A spring-loaded pin locks the turning frame of a glass lifter. The crew needs a lever that pulls the pin back and keeps it back while both hands are on the pane.

- The pin's 12 mm stem comes out square to a flat steel face. A 5 mm cross pin, 24 mm long, a slotted spring pin to ISO 8752, sits in the stem with its axis 8 mm off the face when locked. The stem goes on 9 mm beyond that axis.
- The lever turns on the cross pin and also sets how far the lock pin goes home.
- Lift: 12.5 mm, within a quarter turn, with a definite stop at each end.
- The spring pulls the lever to the face with about 31 N locked and 62 N lifted.
- A 40 mm ball knob on an M12 stud is the handle.
- Knocks and site vibration must not let it snap back.
- 200 a year, used outdoors.

A cam does the lifting and the holding in one piece. At rest its flat lies on the face, 8 mm from the cross pin, and so fixes the lock pin's depth. A quarter turn brings a 6 mm radius lobe under it, 20.5 mm from the axis: 12.5 mm of lift. The lobe's centre is then 8° past the peak, so the spring holds the cam open.

It is 24 mm wide, the cross pin's length, with a 12.2 mm slot astride the stem. The slot also makes both stops: its closed end meets the stem at rest, and its floor meets it after 90°. The hole for the cross pin is 5.8 mm, so that the cam turns freely: a 5 mm spring pin measures 5.4 to 5.6 mm before it is driven, and its ends, outside the stem, spring open. A 5.2 mm hole would be up to 0.4 mm too tight, and they would grip the cam. The play lets the cross pin lie 0.1 to 0.4 mm nearer the face, and the lock pin go that much deeper; it is the same at both ends of the swing, so the lift stays 12.5 mm.

C45 is milled from a sawn block and hardened on flat and lobe, which rub on steel under the spring. A 20 mm wide neck is tapped M12 for the stud and leans 14°, which brings the knob off square to the face.

The model, in CadQuery:

```python
"""Index cam. The origin is on the cross pin's axis, which runs along Z; at rest the steel face is at Y = -8 and the stem points to +Y."""

import math
import cadquery as cq


def sin(degrees):
    return math.sin(math.radians(degrees))


def cos(degrees):
    return math.cos(math.radians(degrees))


INDEX_STEM = 12
INDEX_LIFT = 12.5
CAM_R, CAM_W, CAM_HEEL, CAM_NECK, CAM_NECK_W = 8, 24, 14, 29, 20
CAM_LOBE_R = 6
CAM_LOBE = (INDEX_LIFT + CAM_R - CAM_LOBE_R, CAM_LOBE_R - CAM_R)
CAM_SLOT = 12.2
CAM_ROOT = 11
CAM_PIN_HOLE = 5.8  # clears the ends of the 5 mm spring pin, which spring open to as much as 5.6
CAM_LEAN = 14
KNOB_M = 12

CAM_WAY = cq.Vector(-sin(CAM_LEAN), cos(CAM_LEAN), 0)


def cam_outline():
    """It rests on its flat; swung a quarter turn, it has lifted the pin and stands on its lobe, 8 degrees past centre."""
    right, left = (CAM_WAY * CAM_NECK + cq.Vector(CAM_WAY.y, -CAM_WAY.x, 0) * (s * CAM_NECK_W / 2) for s in (1, -1))
    lobe_mid, lobe_end = (
        (CAM_LOBE[0] + CAM_LOBE_R * cos(a), CAM_LOBE[1] + CAM_LOBE_R * sin(a)) for a in (-30, 30)
    )
    return (
        cq.Workplane("XY")
        .moveTo(right.x, right.y)
        .lineTo(left.x, left.y)
        .lineTo(-CAM_HEEL, -CAM_R)
        .lineTo(CAM_LOBE[0], -CAM_R)
        .threePointArc(lobe_mid, lobe_end)
        .close()
    )


cam = cam_outline().extrude(CAM_W / 2, both=True)
cam = cam.cut(cq.Workplane("XY").circle(CAM_PIN_HOLE / 2).extrude(CAM_W, both=True))

# the slot's floor meets the stem at the end of the swing
cam = cam.cut(
    cq.Workplane("XY")
    .box(4 * CAM_HEEL, CAM_NECK, CAM_SLOT)
    .translate((0, INDEX_STEM / 2 - CAM_NECK / 2, 0))
)

# room for the stem's tail, which meets its end at rest
cam = cam.cut(
    cq.Workplane("XZ")
    .center(-CAM_HEEL, 0)
    .slot2D(2 * CAM_HEEL + CAM_SLOT, CAM_SLOT)
    .extrude(-CAM_ROOT)
)

knob_hole = (
    cq.Workplane(cq.Plane(origin=CAM_WAY * CAM_NECK, xDir=(0, 0, 1), normal=CAM_WAY * -1))
    .circle(KNOB_M / 2)
    .extrude(CAM_NECK - CAM_R)
)

result = cam.cut(knob_hole)
```
